We need the turning core of a small wafer lock, 20,000 a year, all to one key. Depths count from its front face. It turns by hand in a 14.4 mm bore that runs from 2 to 18.2 mm deep, below a recess 21.4 mm across and 2 mm deep. The key's blade is 8 x 2 mm and 17 mm long, with a groove 2.5 mm wide and 0.8 mm deep along one side; ungrooved blades must be refused. Five brass wafers, 5.4 mm wide and 1 mm thick, slide across the core at 3.5, 6, 8.5, 11 and 13.5 mm, each pushed by a 1.6 mm coil spring beside it. At 18.5 mm a 3 mm thick cam with a 5.2 mm square hole must be fixed on for good. A tug on the locked handle pushes the cam's tip rearward with 122 N.

Slots, spring wells and a keyway in a 14 mm core would be slow to machine, so I die cast it in zinc and nickel plate it. The keyway's core passes through the blades that form the slots, so it draws first.

The body is 14.1 mm in diameter. Its 20 mm head, with flats 16 mm apart, sits in the recess and stops the core from being drawn back through the bore. The slots are 5.9 x 1.5 mm, which leaves 1 mm ribs between wafers. The springs' wells are 2 mm wide and lie right and left in turn; all on one side, only 0.5 mm would separate them.

The keyway is 2.5 x 8.6 mm and 17.3 mm deep. A ward 0.8 mm high narrows it to 1.7 mm, so a plain 2 mm blade won't enter. A dimple guides the key in. The cam sits on a 5 mm square tail, staked over to a head 8 mm across.

The model, in FreeCAD:

```python
"""Lock plug. Its front face lies at y = -2.5, so y is the depth from that face less 2.5 mm."""

import FreeCAD as App
import Part
from FreeCAD import Vector
from math import pi, radians, tan

FLANGE_T = 2.5
CORNER_R = 0.8
EDGE_R = 0.6
DRAFT = 0.5
CAST_DRAFT = 1.5
FACE_D = 20
FACE_FLATS = 16
FACE_T = 2
KEYWAY_W, KEYWAY_H, WARD_W, WARD_H, DIMPLE_D, DIMPLE_H = 2.5, 8.6, 0.8, 1.4, 5.5, 1.2
FACE_Y = FACE_T - FLANGE_T
BORE_D = 14.4
PLUG_D, KEYWAY_Y, TAIL, TAIL_STAKE_D, TAIL_STAKE_H = 14.1, 14.8, 5, 8, 0.8
CAM_Y = 16
CAM_T = 3
WAFER_T = 1
WAFER_W = 5.4
WAFER_PITCH = 2.5
WAFER_PLAY = 0.25
WELL = 2
WELL_TOP = 3.5
KEY_CODE = "BCBAB"
WAFER_YS = [1 + i * WAFER_PITCH for i in range(len(KEY_CODE))]
WELL_X = (WAFER_W + WELL) / 2
REAR = Vector(0, 1, 0)


def rounded_rect(width, height, radius, z):
    x, y = width / 2 - radius, height / 2 - radius
    corners = [Vector(x, y, z), Vector(-x, y, z), Vector(-x, -y, z), Vector(x, -y, z)]
    if radius == 0:
        return Part.makePolygon(corners + corners[:1])
    arcs = [
        Part.makeCircle(radius, corner, Vector(0, 0, 1), 90 * i, 90 * i + 90)
        for i, corner in enumerate(corners)
    ]
    edges = []
    for arc, following in zip(arcs, arcs[1:] + arcs[:1]):
        start = arc.valueAt(arc.LastParameter)
        end = following.valueAt(following.FirstParameter)
        edges += [arc, Part.makeLine(start, end)]
    return Part.Wire(edges)


def drafted_block(width, height, length, draft, radius=0):
    """A block that stands on the XY plane and narrows upward; a negative draft widens it."""
    inset = length * tan(radians(draft))
    bottom = rounded_rect(width, height, radius, 0)
    top = rounded_rect(
        width - 2 * inset, height - 2 * inset, radius - inset if radius else 0, length
    )
    return Part.makeLoft([bottom, top], True, True)


def rearward(block, y, x=0):
    """Lays a block down so that it runs rearward from depth y."""
    return block.rotated(Vector(0, 0, 0), Vector(1, 0, 0), -90).translated(Vector(x, y, 0))


def plug_keyway():
    length = FLANGE_T + KEYWAY_Y
    keyway = rearward(
        drafted_block(KEYWAY_W, KEYWAY_H, length, DRAFT, CORNER_R / 2), -FLANGE_T
    )
    # The ward thickens toward the rear
    ward = rearward(
        drafted_block(2 * WARD_W, WARD_H, length, -DRAFT, CORNER_R / 2),
        -FLANGE_T,
        x=KEYWAY_W / 2,
    )
    dimple = Part.makeCone(
        DIMPLE_D / 2, DIMPLE_D / 2 - DIMPLE_H, DIMPLE_H, Vector(0, -FLANGE_T, 0), REAR
    )
    return keyway.cut(ward).fuse(dimple)


def plug_slots():
    """The wafers' slots; their springs lie right and left in turn."""
    slot = drafted_block(WAFER_W + 2 * WAFER_PLAY, WAFER_T + 2 * WAFER_PLAY, BORE_D, DRAFT)
    well = drafted_block(WELL, WELL, BORE_D / 2 + WELL_TOP, DRAFT)
    slots = [slot.translated(Vector(0, y, -BORE_D / 2)) for y in WAFER_YS]
    wells = [
        well.translated(Vector(WELL_X * (-1) ** i, y, -BORE_D / 2))
        for i, y in enumerate(WAFER_YS)
    ]
    return slots[0].multiFuse(slots[1:] + wells)


staked = True

# The flange narrows toward its front face
inset = FACE_T * tan(radians(CAST_DRAFT))
flats = rearward(
    drafted_block(FACE_FLATS - 2 * inset, 2 * FACE_D - 2 * inset, FACE_T, -CAST_DRAFT),
    -FLANGE_T,
)
plug = Part.makeCone(
    FACE_D / 2 - inset, FACE_D / 2, FACE_T, Vector(0, -FLANGE_T, 0), REAR
).common(flats)
front_face = min(plug.Faces, key=lambda face: face.CenterOfMass.y)
plug = plug.makeFillet(EDGE_R, front_face.Edges)

length = CAM_Y - FACE_Y
plug = plug.fuse(
    Part.makeCone(
        PLUG_D / 2,
        PLUG_D / 2 - length * tan(radians(DRAFT)),
        length,
        Vector(0, FACE_Y, 0),
        REAR,
    )
)

tail_area = TAIL**2 - (4 - pi) * CORNER_R**2
stock = 0 if staked else TAIL_STAKE_H * pi * TAIL_STAKE_D**2 / 4 / tail_area
plug = plug.fuse(
    rearward(drafted_block(TAIL, TAIL, CAM_T + stock, 2 * DRAFT, CORNER_R), CAM_Y)
)
if staked:
    plug = plug.fuse(
        Part.makeCylinder(TAIL_STAKE_D / 2, TAIL_STAKE_H, Vector(0, CAM_Y + CAM_T, 0), REAR)
    )

result = plug.cut(plug_keyway()).cut(plug_slots()).removeSplitter()
Part.show(result)
```
